- Turned by a small gearmotor, it pulls and pushes the rack that closes a robot's gripper.
- Datum: the motor's front face, z = 0, z towards the gripper.
- Motor shaft: 8 across with a flat, 12 long.
- Two needle thrust bearings, 10 bore and 24 outside, fill z = 0 to 4 and 16 to 20.
- Rack: bronze, M10 × 1.5 thread 22 long. The thread starts at z = 34 with the jaws shut and at 67.5 with them open; beyond it the rack is bored clear.
- The way to the rack is an 11 hole.
- Axial force 2,450 N, 3,500 at stall, both ways. The grip must hold with the motor off.
- Greased, enclosed; 100 a year.

The rack's thread sets the screw's: M10 × 1.5 from z = 30 to 84. That fills all 22 mm of the rack when the jaws are shut and still engages 16.5 mm when they are open. The lead angle is only 3°, less than the friction angle of steel on bronze, so the grip holds without a brake.

The motor's own bearings shouldn't take 3,500 N. A 22 mm hub, 11.8 mm long, therefore runs between the two thrust bearings with 0.2 mm of play, and 10 mm journals centre them.

I turn it in one piece from 42CrMo4. The thinnest section under load is the 8 mm relief behind the thread: 3,500 / 50 = 70 MPa in tension, with about 36 MPa of shear from the torque. An 8 mm bore takes the motor shaft, and an M4 set screw through the hub bears on its flat. Stall puts about 3.6 N m on that screw, so I want it tested for slip.

CAD program (build123d, mm):

```python
"""Grip screw."""

from build123d import *

LEFT = (-1, 0, 0)
CUT = Mode.SUBTRACT
SCREW_HUB = [(10, 4.1), (22, 15.9)]
HUB_SCREW_Z = 8.5


def aim(point, way):
    return Location(Plane(origin=point, z_dir=way))


def boss(points, way, d, length, mode=Mode.ADD):
    with Locations(*[aim(p, way) for p in points]):
        Cylinder(d / 2, length, align=(Align.CENTER, Align.CENTER, Align.MIN), mode=mode)


def drill(points, way, d, depth):
    boss(points, way, d, depth, CUT)


def spun(points, mode=Mode.ADD):
    with BuildSketch(Plane.XZ) as s:
        Polygon(*points, align=None)
    revolve(s.sketch, Axis.Z, mode=mode)


def turned(z, outside, inside=(), edge=0.5):
    """A round body from z upward: steps of (diameter, up to z) outside and inside, with the outer corners chamfered."""
    def stairs(steps):
        return [(d / 2, h) for (d, top), low in zip(steps, [z] + [s[1] for s in steps]) for h in (low, top)]
    ring = [Vector(p) for p in stairs(outside) + stairs(inside or [(0, outside[-1][1])])[::-1]]
    points = []
    for a, b, c in zip(ring[-1:] + ring, ring, ring[1:] + ring[:1]):
        if edge and b.X and (b - a).cross(c - b).Z > 0 and min((b - a).length, (c - b).length) > 2.4 * edge:
            points += [b + (a - b).normalized() * edge, b + (c - b).normalized() * edge]
        else:
            points.append(b)
    spun([(p.X, p.Y) for p in points])


GRIP_THREAD = (30, 84)

with BuildPart() as p:
    turned(1, [*SCREW_HUB, (10, 26), (8, GRIP_THREAD[0]), (10, GRIP_THREAD[1])], [(8, 13), (0, GRIP_THREAD[1])])
    drill([(11, 0, HUB_SCREW_Z)], LEFT, 4, 9)

result = p.part
```
